- Carries a gearbox on a gantry's carriage and lets its pinion be moved into mesh with a rack. Datum: pinion axis and gearbox face; y points to the rack.
- Gearbox: 88 mm flange, pilot 80 mm and 3 high, four M6 on a 100 mm circle at 45 degrees.
- Needle bearing round the pinion's hub: 42 outside, 20 wide, middle 36 mm below the gearbox face, in line with the pilot within 0.02 mm.
- Carriage: guide recess 90.4 wide and 2 deep, running along y; M6 threads at x ±34, y ±61; a 68 mm hole round the axis.
- Two push screws at x ±23 press toward the rack. Their bar begins at y -80.5.
- The rack's top lies 55 mm below the gearbox face.
- Loads: 12 N m, and 1.0 kN across the bearing.
- Indoors, 300 a year.

If gearbox and bearing were held by separate pieces, every mesh adjustment would put them out of line. One piece therefore carries both, with the pilot and the bearing seat bored in the same set-up.

It is milled from 6061-T6. The plate is 90 x 144 x 12: its width slides in the recess, and its thickness takes the gearbox's M6 threads. A round nose, 54 mm across, reaches 48 mm below the gearbox face and stops 7 mm above the rack.

The bearing is pressed from above into a 41.96 mm seat, against a 2 mm lip. Over it the bore opens to 45 mm, so the bearing drops freely to its seat.

Four slots, 14 x 6.6 along y, give M6 screws 8 mm of adjustment. The nose has 7 mm all round in the carriage's hole, so the slots set the limit.

The part in CadQuery (millimetres):

```python
"""X gearbox plate. z = 0 is the plate's underside; the gearbox face is at z = 12."""

import math
import cadquery as cq


def grid(xs, ys):
    return [(x, y) for y in ys for x in xs]


def both(value, about=0):
    return (about - value, about + value)


def ring_of(count, radius, start=0):
    return [(radius * math.cos(a), radius * math.sin(a)) for a in (math.radians(start + 360 * k / count) for k in range(count))]


M6_D, M6_CLEAR = 6, 6.6
EDGE = 0.5  # chamfer round the outlines of the milled plates
X_PLATE = (90, 144, 12)
PLATE_CORNER, PILOT_DEEP = 2, 4
HUB_BEARING, HUB_SEAT = (35, 42, 20), 41.96  # needle bearing HK3520 round each pinion's hub, and its seat, 42 R6
NOSE_D, NOSE_BORE, NOSE_LIP = 54, 45, (38, 2)  # the nose that carries it behind the plate
X_NOSE = 48
X_PLATE_SCREWS = grid(both(34), both(61))
SLOT_W = M6_CLEAR
X_SLOT_L = 14
PILOT_D = 80
FLANGE_SCREWS = ring_of(4, 50, 45)


def plate(length, width, thickness, corner):
    """A plate on z = 0 with the edges of both faces chamfered."""
    return (
        cq.Workplane("XY")
        .box(length, width, thickness, centered=(True, True, False))
        .edges("|Z").chamfer(corner)
        .faces("<Z or >Z").edges().chamfer(EDGE)
    )


def turned(outline):
    """A solid of revolution about z from corners (radius, z)."""
    return cq.Workplane("XZ").polyline(outline).close().revolve(360, (0, 0, 0), (0, 1, 0))


def hub_seat(nose):
    """Depths of the needle bearing's two ends under the gearbox's face."""
    return nose - NOSE_LIP[1] - HUB_BEARING[2], nose - NOSE_LIP[1]


size = X_PLATE
nose = X_NOSE
screws = X_PLATE_SCREWS
slot_length = X_SLOT_L
slot_angle = 90

top, pilot, bore, seat, lip = size[2], PILOT_D / 2, NOSE_BORE / 2, HUB_SEAT / 2, NOSE_LIP[0] / 2
floor, mouth, shoulder, end = (top - depth for depth in (PILOT_DEEP, *hub_seat(nose), nose))

mount = (
    plate(*size, PLATE_CORNER)
    .union(turned([(0, 0), (0, end), (NOSE_D / 2 - EDGE, end), (NOSE_D / 2, end + EDGE), (NOSE_D / 2, 0)]))
    .cut(turned([(0, top), (0, end), (lip, end), (lip, shoulder), (seat, shoulder), (seat, mouth - EDGE), (seat + EDGE, mouth),
                 (bore, mouth), (bore, floor), (pilot, floor), (pilot, top - EDGE), (pilot + EDGE, top)]))
)
mount = (
    mount.faces(">Z").workplane(origin=(0, 0, top))
    .pushPoints(FLANGE_SCREWS)
    .hole(M6_D)
)
slots = cq.Workplane("XY").pushPoints(screws).slot2D(slot_length, SLOT_W, slot_angle).extrude(top)

result = mount.cut(slots)
```
